We set each pole's overload trip with an M3 x 5 set screw that bends the foot of a copper conductor. The screw needs a holder that doesn't creep when hot, because a drifting holder shifts the trip current. A million are needed each year.

Heights are from the conductor's lower end, and sideways sizes from its middle.

- **Conductor:** strip of 7.4 x 1.2 mm. Its upright leg has a flat outer face from 10.9 to 23.3 high, free for a joint. The foot below is stepped inwards by 1.9 mm.
- **Screw:** axis 3.1 high and 2.8 mm to one side, square to the foot. It is turned from outside and presses on the foot's outer face.
- **Case:** upright slots on both sides can steady the holder. They start 3.8 mm from the middle, and the walls stand at 7.5 mm. Each slot runs from 0.1 mm inside the leg's outer face to 1.6 mm outside it.

The holder must stay put while the copper bends, so it has to be metal and clearly stiffer than the conductor. A flat piece of DC01 steel, 12 x 1.5 x 22 mm, is enough. It is sheared from slit strip, tapped M3 and nickel plated, with no bends.

Its upper half is brazed to the conductor's leg over about 11 mm. The lower half hangs free behind the stepped foot, with a gap of 1.9 mm that the screw crosses. Screw force therefore closes on itself through steel and copper, and no plastic holds the setting.

Both pieces bend over about the same length, so their stiffnesses compare as 210 × 12 × 1.5³ to 115 × 7.4 × 1.2³, or nearly 6 to 1. Most of the screw's movement goes into the foot.

At 12 mm wide, each edge reaches 2.2 mm into its case slot. The thickness gives three turns of thread at 0.5 mm pitch, and the hole keeps at least 1.6 mm of steel to the nearest edge.

The part in CadQuery (millimetres):

```python
"""Bracket. Brazed to the line tongue, it carries the calibration screw, so that no plastic holds the setting."""

import cadquery as cq

TONGUE_Z = 27.6
COPPER_T = 1.2
LIP = (38.6, 31.6)
LINE = [(-22.8, 2.5), (-22.8, 9), (-24.7, 13), (-24.7, TONGUE_Z), (-LIP[0], TONGUE_Z), (-LIP[0], LIP[1])]
ADJUSTER = (-2.8, 5.6)
ADJUSTER_D = 3
BRACKET = (12, 1.5, 22)
BRACKET_AT = (LINE[2][0] - (COPPER_T + BRACKET[1]) / 2, LINE[0][1])

bracket = (
    cq.Workplane("XY")
    .box(*BRACKET, centered=(True, True, False))
    .copyWorkplane(cq.Workplane("XZ", origin=(0, -BRACKET[1] / 2, 0)))
    .pushPoints([(ADJUSTER[0], ADJUSTER[1] - BRACKET_AT[1])])
    .hole(ADJUSTER_D)
)

result = bracket
```
